Water reaching a small boat's propeller first meets the blunt front of the motor's base. A fairing is needed there, and it must also cover the end of the turning shaft.

- Datum: on the shaft's axis, x aft, with the base's front face at x 0.
- The base is 40 in diameter, with a spigot 20 in diameter and 3 long on its front face.
- Two pilot holes for 2.9 mm tapping screws, 11 deep, at y ±14.5.
- The shaft ends at x -12. On it turns a collar 12 in diameter, from x -10.7 to -2.7.
- The collar is reached for service by taking this part off from the front.
- Load: only the water's drag, at 3 km/h.
- Permanently wet, salt or fresh.
- 200 a year, two to a boat.

The outside is a smooth curve and the load is slight, so a PA12 print does the job without a mould.

The cone starts at the base's 40 mm, runs straight for 10 mm and closes to a rounded tip 40 mm ahead. There is no step for weed to catch on at the joint.

Its bore is 20.4 mm. That centres it on the spigot with 0.2 mm all round and leaves 4.2 mm round the turning collar. The bore runs 22 mm deep, well past the shaft's end, then narrows to a point inside the tip.

Two screws go in from the front through 6 mm counterbores, so their heads lie inside the outline. They seat 4 mm ahead of the joint, and a 13 mm screw then reaches 9 mm into the 11 mm pilot hole. A small chamfer in the mouth helps it onto the spigot.

The part in OpenSCAD (millimetres):

```openscad
// Nose cone, on the shaft's axis with x aft. The base's front face, x 0 in the brief, lies at x -14 here.

$fn = 96;

HUB_D = 40;
HUB_L = 14;
SPIGOT_D = 20;
NOSE_L = 40;
NOSE_SCREW_R = 14.5;
NOSE_SEAT = 4;
SIDES = [-1, 1];  // port, starboard

NOSE_SCREWS = [for (s = SIDES) [s * NOSE_SCREW_R, 0]];

tip = -HUB_L - NOSE_L;
bore = SPIGOT_D / 2 + 0.2;
CURVE_STEPS = 32;

function bezier(a, b, c, d, t) =
    pow(1 - t, 3) * a + 3 * t * pow(1 - t, 2) * b + 3 * t * t * (1 - t) * c + pow(t, 3) * d;

// The nose's curve, from the rim to the tip, in two cubics that meet at the shoulder
rim = [-HUB_L - 10, HUB_D / 2];
shoulder = [tip + 12, 14.5];
shoulder_pull = [17, 8] / 3;

nose_curve = [
    for (i = [0 : CURVE_STEPS - 1])
        bezier(rim, rim - [22 / 3, 0], shoulder + shoulder_pull, shoulder, i / CURVE_STEPS),
    for (i = [0 : CURVE_STEPS - 1])
        bezier(shoulder, shoulder - shoulder_pull, [tip, 28 / 3], [tip, 0], i / CURVE_STEPS)
];

// Half section as [x, radius]
section = concat(
    [
        [tip, 0],
        [tip + 10, 0],
        [tip + 18, bore],
        [-HUB_L - 0.6, bore],
        [-HUB_L, bore + 0.6],
        [-HUB_L, HUB_D / 2]
    ],
    nose_curve
);

module along_x(x, way = 1, y = 0, z = 0) {
    translate([x, y, z]) rotate([0, way * 90, 0]) children();
}

difference() {
    rotate([0, 90, 0])
        rotate_extrude()
            polygon([for (p = section) [p[1], p[0]]]);

    for (p = NOSE_SCREWS)
        along_x(-HUB_L - NOSE_SEAT, -1, p[0], p[1]) {
            cylinder(r = 3, h = NOSE_L);
            cylinder(r = 1.6, h = NOSE_L, center = true);
        }
}
```
